Design the plate that forms one side of a small robot's upper arm and carries its two servos. The shoulder axis is the datum, with x along the arm.

- Servo shafts at x = 0 and x = 68 mm, both pointing to the outer side.
- Each servo's case is 22.8 x 12.2 mm and enters from the inner side. The middle of the case lies 5.3 mm from its shaft, towards the other servo. Its ears bear on the inner face, with M2 screws 27.8 mm apart.
- A cross pillar with an M3 thread meets the inner face at x = 34 mm and ties this plate to the other side of the arm.
- Worst load: the shoulder servo stalled, 0.18 N m in the plane of the plate.
- The turntable lies 39 mm below the shoulder, and the arm must be able to lie level above it.
- 3,000 pieces a year. Servos must be replaceable with hand tools.

Two windows and five screw holes in one plane make this a job for the laser, in 3 mm plywood. The plate is also part of what the shoulder lifts, so low mass counts.

Each window is 23.1 x 12.5 mm, 0.3 mm larger than the case, so the servo drops in and the ears carry it. The ear holes are 2.2 mm.

The ends are arcs of 11 mm radius, centred 1 mm beyond each shaft. This leaves 2.3 mm of wood outside the outermost ear holes. Between them the edges curve in to a depth of 16.2 mm at the pillar hole.

The weakest section is at the inner end of each window, where two rails 2.6 mm deep remain. Their second moment of area is about 880 mm⁴. At stall the bending stress of the pair is 180 x 8.8 / 880 = 1.8 MPa. The ear screws put the torque in as two opposite forces of 180 / 27.8 = 6.5 N, one beyond each end of the window, so each rail also bends on its own under half of that. Over half the window's length this is 3.2 x 11.6 = 37 N mm, on a section modulus of 3 x 2.6² / 6 = 3.4 mm³, or 11 MPa. Together that makes 13 MPa, less than half of the 30 MPa or so that birch plywood carries with its face grain along the arm.

The model, in FreeCAD:

```python
"""Servo plate."""

from math import sqrt

import FreeCAD as App
import Part
from FreeCAD import Vector

PLY = 3
M3_HOLE, M2_HOLE = 3.2, 2.2
SERVO_L, SERVO_W, SERVO_AXIS = 22.8, 12.2, 6.1
EAR_PITCH = 27.8
SERVO_MID = SERVO_AXIS - SERVO_L / 2
EAR_HOLES = [(SERVO_MID + side * EAR_PITCH / 2, 0) for side in (-1, 1)]
WINDOW_PLAY = 0.3
UPPER_L, UPPER_R, UPPER_OVER, UPPER_WAIST_R = 68, 11, 1, 200


def servo_seat():
    """Window and ear holes of a servo whose output is at the origin."""
    length, width = SERVO_L + WINDOW_PLAY, SERVO_W + WINDOW_PLAY
    window = Part.makeBox(length, width, PLY, Vector(SERVO_MID - length / 2, -width / 2, 0))
    ears = [Part.makeCylinder(M2_HOLE / 2, PLY, Vector(x, y, 0)) for x, y in EAR_HOLES]
    return Part.makeCompound([window] + ears)


def waisted_link(x0, r0, x1, r1, waist_r):
    """Two round ends joined by hollow arcs that run into them."""
    along = ((waist_r + r0) ** 2 - (waist_r + r1) ** 2 + (x1 - x0) ** 2) / (2 * (x1 - x0))
    centre = Vector(x0 + along, sqrt((waist_r + r0) ** 2 - along ** 2), 0)
    a, b = [Vector(x, 0, 0) + (centre - Vector(x, 0, 0)).normalize() * r for x, r in ((x0, r0), (x1, r1))]
    a_low, b_low = Vector(a.x, -a.y, 0), Vector(b.x, -b.y, 0)
    arcs = [
        Part.Arc(a_low, Vector(x0 - r0, 0, 0), a),
        Part.Arc(a, Vector(centre.x, centre.y - waist_r, 0), b),
        Part.Arc(b, Vector(x1 + r1, 0, 0), b_low),
        Part.Arc(b_low, Vector(centre.x, waist_r - centre.y, 0), a_low),
    ]
    return Part.Face(Part.Wire([arc.toShape() for arc in arcs]))


def upper_arm():
    link = waisted_link(-UPPER_OVER, UPPER_R, UPPER_L + UPPER_OVER, UPPER_R, UPPER_WAIST_R)
    hole = Part.makeCylinder(M3_HOLE / 2, PLY, Vector(UPPER_L / 2, 0, 0))
    return link.extrude(Vector(0, 0, PLY)).cut(hole)


plate = upper_arm()
plate = plate.cut(servo_seat().rotated(Vector(0, 0, 0), Vector(0, 0, 1), 180))
plate = plate.cut(servo_seat().translated(Vector(UPPER_L, 0, 0)))

result = plate
Part.show(result)
```
